A hydraulic valve block rests on two identical supports on the upper left flank of a horizontal vessel. One support is wanted here, 120 a year.

From the vessel's axis: the shell's radius is 381 mm. The block's flat underside is 420 mm up and reaches from 197 to 329 mm left. For each support it has two M8 threads, 17 mm deep and opening downward, at 252 and 317 mm left, in one plane across the vessel. The supports' thread planes are 220 mm apart along the vessel.

Block and valves weigh 29 kg, and the more heavily loaded support takes 200 N. The block must come off with a spanner; the support stays on the vessel. Indoors, oily.

The support has to reach from a sloping curve to a level face. One piece of 6 mm S235 does it: an upright set across the vessel, with its top bent over into a ledge. The laser cuts the foot to the shell's 381 mm radius, so the upright is 94 mm tall on its inner side and 228 mm on its outer side. The foot fits the shell at any angle, though, and a support that slides round by one degree tilts its ledge as much and shifts it by 4 to 5 mm in height. So both supports are bolted to the block, and the block is levelled across the vessel before they are tacked; once level, its underside is at 420 mm.

It is 132 mm wide, like the block. The ledge is 60 mm deep, with two 9 mm holes 42 mm from the upright's outer face. That keeps the M8 heads clear of the 8 mm inner bend radius, and there is open space below for a spanner.

The load acts about 39 mm from the upright's middle: 200 × 39 / (132 × 6² / 6) is 10 MPa.

The model, in CadQuery:

```python
"""Block bracket. The vessel's axis runs along y at x = 57, z = -870; left is -x, and the upright's outer face lies at y = 0."""

import cadquery as cq

PLATE_BEND_R = 8
VESSEL = cq.Vector(0, 0, 1195)
VESSEL_R = 381
DRIVE_X, DRIVE_Z = 35, 2065
CENTRES = 184
MALE_X = CENTRES / 2
COMPRESSOR = cq.Vector(DRIVE_X - MALE_X, 2070, DRIVE_Z)
BLOCK_X = (-272, -140)
BLOCK_Z = (-450, -400)
BLOCK_BRACKET_T, BLOCK_LEDGE, BLOCK_BOLT_X, BLOCK_BOLT_AT = 6, 60, (-260, -195), 42

t, top, shell = BLOCK_BRACKET_T, BLOCK_Z[0], VESSEL - COMPRESSOR
bend = PLATE_BEND_R + t

bracket = (
    cq.Workplane("YZ", origin=(BLOCK_X[0], 0, 0))
    .moveTo(0, shell.z)
    .lineTo(0, top - bend)
    .tangentArcPoint((bend, top), relative=False)
    .lineTo(BLOCK_LEDGE, top)
    .lineTo(BLOCK_LEDGE, top - t)
    .lineTo(bend, top - t)
    .tangentArcPoint((t, top - bend), relative=False)
    .lineTo(t, shell.z)
    .close()
    .extrude(BLOCK_X[1] - BLOCK_X[0])
)

vessel = cq.Workplane("XZ").moveTo(shell.x, shell.z).circle(VESSEL_R).extrude(-t)
bolts = (
    cq.Workplane("XY", origin=(0, 0, top))
    .pushPoints([(x, BLOCK_BOLT_AT) for x in BLOCK_BOLT_X])
    .circle(9 / 2)
    .extrude(-t)
)

result = bracket.cut(vessel).cut(bolts)
```
